- Stiffens the open side of a C-shaped thruster bracket; each bracket has two, and a probe has four brackets, so eight a year.
- Bracket: 3 mm 5052 sheet, with foot, upright wall and shelf. Datum: the wall's inner face and the foot's underside. The foot's top is at 3 mm, the shelf's underside at 117 mm, and the inside bends have a 3 mm radius.
- On one side a valve flange, 34 mm across, stands in the same plane. Its centre is 85 mm from the wall and 86 mm up.
- A thruster's heater lead, 2 mm thick, passes through each cheek about 18 mm from the wall and 90 to 99 mm up.
- Load: 1.5 kg of thrusters and valves at 15 g upward or 6 g sideways, and 23 N of thrust.
- Temperature: up to 90 °C.

The shelf carries a thruster out in front of the wall, so the bracket tends to fold at its bends. A flat plate across the side takes that load in its own plane.

It is laser-cut from 3 mm 5052-H32, the bracket's own alloy and thickness, so both heat evenly when welded. The plate is 113.6 mm high, which leaves 0.2 mm at foot and shelf for fitting. Two corners are cut off by 3.5 mm to clear the bends.

The valve flange begins 68 mm from the wall. The cheek ends at 62 mm, so one shape serves both sides.

Two windows of 44 × 43.3 mm remove about half the metal. The 9 mm bars left round and between them still form a closed frame. Window corners have a 5 mm radius to avoid sharp notches. The window next to the shelf also lets the heater lead through, so its edges must be deburred after cutting, or they could chafe the lead.

The part in build123d (millimetres):

```python
"""Bracket cheek."""

from functools import cache
from build123d import *

BRACKET_T = 3
BRACKET_X = 574
BRACKET_H = 120
CHEEK_END = 636
CHEEK_BAR = 9


@cache
def make_bracket_cheek():
    """Closes the bracket's side against sway. x counts from the probe's spin axis, so that the wall's inner face
    is at x = 574; y counts up from the foot's underside."""
    low, high, corner = BRACKET_T + 0.2, BRACKET_H - BRACKET_T - 0.2, BRACKET_T + 0.5
    window = (high - low - 3 * CHEEK_BAR) / 2
    with BuildPart() as cheek:
        with BuildSketch():
            Polygon((BRACKET_X, low + corner), (BRACKET_X + corner, low), (CHEEK_END, low), (CHEEK_END, high),
                    (BRACKET_X + corner, high), (BRACKET_X, high - corner), align=None)
            with Locations(((BRACKET_X + CHEEK_END) / 2, BRACKET_H / 2)), GridLocations(0, window + CHEEK_BAR, 1, 2):
                RectangleRounded(CHEEK_END - BRACKET_X - 2 * CHEEK_BAR, window, 5, mode=Mode.SUBTRACT)
        extrude(amount=BRACKET_T)
    return cheek.part


result = make_bracket_cheek()
```
